Close the rear end of a walking machine's body and carry its emergency stop there. One a year.

Datum: centre of the floor plate's upper face, in the plane of the panel's outer face; x across, z up. The deck's underside is 285 mm above the floor, and the panel fits between them. M5 screws come vertically through floor and deck at x = ±168, 15 mm inside the outer face. They must find their threads in the panel, because no hand reaches behind it once it is in place. On each side a rear leg turns about an upright axis at x = ±260, 95 mm inside the outer face. Its drive sweeps a radius of 99 mm beside the panel, and at the leg's end stops the tail of its motor comes within 3 mm of the outer face, at z = 74.

The stop button is a standard 22 mm control device at x = 0, z = 220. Its body reaches 30 mm behind the outer face. People hit it hard, so the panel mustn't give way. The surroundings are dry and dusty.

A flat sheet would need separate brackets for the vertical screws. Folded into a tray, the sheet brings its own flanges, so I laser-cut 2 mm 5052-H32, an alloy that bends well, and fold all four sides.

The tray is 376 mm wide and 285 high. The width leaves 6 mm between the returns and the legs' drives. A motor's tail can come within about 1 mm of the sheet, so nothing may be fixed to its inside there. Top and bottom flanges are 24 mm deep, which leaves 9 mm beyond the screw line. Two millimetres would give an M5 thread only 2.5 turns, so each of the four 6.4 mm holes takes a clinch nut before the panel goes in.

Returns of 18 mm stiffen the sides against a blow on the button. The inside bend radius is one thickness, and the flanges stop 6 mm short of the corners so that the folds don't collide.

The button's hole is 22.5 mm.

The model, in build123d:

```python
"""Rear panel.

The origin is the middle of the outer face, 142.5 above the floor plate; x runs across, y up and z into the body.
FLOOR_Z, DECK_Z and CONSOLE_Z are heights above the ground; the button sits 30 below CONSOLE_Z.
"""

from build123d import *

CLINCH_HOLE = {4: 5.4, 5: 6.4}
FLOOR_Z = 386
DECK_Z = 671
RAIL = 30
PANEL_WIDTH, PANEL_SHEET, PANEL_FLANGE, PANEL_RETURN, PANEL_SCREW_X = 376, 2, 24, 18, 168
PANEL_HEIGHT, PANEL_Z = DECK_Z - FLOOR_Z, (DECK_Z + FLOOR_Z) / 2
CONSOLE_Z = 636
X, Y, Z = Vector(1, 0, 0), Vector(0, 1, 0), Vector(0, 0, 1)
DOWN = (Align.CENTER, Align.CENTER, Align.MAX)
BOTH = (-1, 1)


def at(x, y, z, way=Z, side=None):
    """A place whose z looks along way, and whose x along side."""
    return Location(Plane((x, y, z), side or (Y if abs(way.X) > 0.9 else X), way))


def drill(places, d, depth):
    with Locations(*places):
        Cylinder(d / 2, depth, align=DOWN, mode=Mode.SUBTRACT)


def channel(length, depth, sheet):
    """The section of a sheet that is folded up at both ends, to an inside radius of one thickness."""
    with BuildSketch() as section:
        with Locations((0, depth)):
            RectangleRounded(length, 2 * depth, 2 * sheet)
            RectangleRounded(length - 2 * sheet, 2 * (depth - sheet), sheet, mode=Mode.SUBTRACT)
            Rectangle(length, depth, align=(Align.CENTER, Align.MIN), mode=Mode.SUBTRACT)
    return section.sketch


def panel_tray():
    """A tray with its face on z = 0: flanges to floor and deck, and a return at each side."""
    corner = 3 * PANEL_SHEET
    extrude(Plane.YZ * channel(PANEL_HEIGHT, PANEL_FLANGE, PANEL_SHEET), PANEL_WIDTH / 2 - corner, both=True)
    extrude(Plane.XZ * channel(PANEL_WIDTH, PANEL_RETURN, PANEL_SHEET), PANEL_HEIGHT / 2 - corner, both=True)
    drill([at(i * PANEL_SCREW_X, j * PANEL_HEIGHT / 2, RAIL / 2, j * Y) for i in BOTH for j in BOTH], CLINCH_HOLE[5], PANEL_SHEET)


with BuildPart() as part:
    panel_tray()
    drill([at(0, CONSOLE_Z - PANEL_Z - 30, PANEL_SHEET)], 22.5, PANEL_SHEET)  # 22 mm control-device hole, IEC 60947-5-1

result = part.part
```
